We need the threaded end that fastens a vacuum switch to its busbar. It sits in a copper terminal. Take the terminal's outer face as datum: a blind hole 10 mm in diameter goes 8 mm deep from there, with a 0.3 mm countersink. On the outside, a 5 mm copper bar lies on that face, followed by a 2.5 mm conical washer and a full M10 x 1.5 nut, 8.4 mm high, tightened to 10 N m. The copper face carries the current, so this part only has to clamp. The assembled switch passes once through a vacuum brazing furnace above 962 °C, and the nut is fitted later. We make 60,000 a year.

A torque of 10 N m on M10 pulls with about 10 / (0.2 × 0.010) = 5,000 N. Over the thread's 58 mm² that is 86 MPa. Copper softened by the furnace would yield, while annealed 304 stainless holds.

Bar, washer and nut add up to 15.9 mm, so the stud stands 18 mm out, with a 1 mm chamfer to start the nut. The thread stops 1.5 mm short of the copper face, well under the bar.

From there a plain shank of 9.8 mm runs 8 mm into the hole. It leaves 0.1 mm all round for the braze, and a thread there would break up that even gap. Over about 7.4 mm of full contact the braze sees 22 MPa of shear, which in soft copper needs a test. A 0.3 mm chamfer leads the shank in.

The blank is cold-formed from wire and the thread is rolled, which suits a plain stepped pin at this volume.

CAD program (build123d, mm):

```python
"""Stud."""

from build123d import *

BRAZE_PLAY = 0.2  # on the diameter of a brazed socket
EDGE = 0.3
STUD_D, STUD_PITCH, STUD_L, STUD_CHAMFER = 10, 1.5, 18, 1  # takes a 5 mm bar, a conical washer and a full nut
SOCKET_L = 8  # the blind hole that the stud is brazed in


def rim(part, d, z):
    """The circular edge of diameter d at height z."""
    return [e for e in part.edges().filter_by(GeomType.CIRCLE) if abs(2 * e.radius - d) < 0.01 and abs(e.arc_center.Z - z) < 0.01]


def revolved(*corners):
    """A body of revolution about z through corners (diameter, z) or (diameter, z, fillet radius)."""
    with BuildPart() as body:
        with BuildSketch(Plane.XZ) as section:
            Polygon((0, corners[0][1]), *[(d / 2, z) for d, z, *_ in corners], (0, corners[-1][1]), align=None)
            for d, z, radius in (c for c in corners if len(c) == 3):
                fillet(section.vertices().sort_by_distance((d / 2, z, 0))[0], radius)
        revolve(axis=Axis.Z)
    return body.part


with BuildPart() as stud:
    add(revolved((STUD_D, -STUD_L), (STUD_D, -STUD_PITCH), (STUD_D - BRAZE_PLAY, -STUD_PITCH), (STUD_D - BRAZE_PLAY, SOCKET_L)))
    chamfer(rim(stud, STUD_D, -STUD_L), STUD_CHAMFER)
    chamfer(rim(stud, STUD_D - BRAZE_PLAY, SOCKET_L), EDGE)

result = stud.part
```
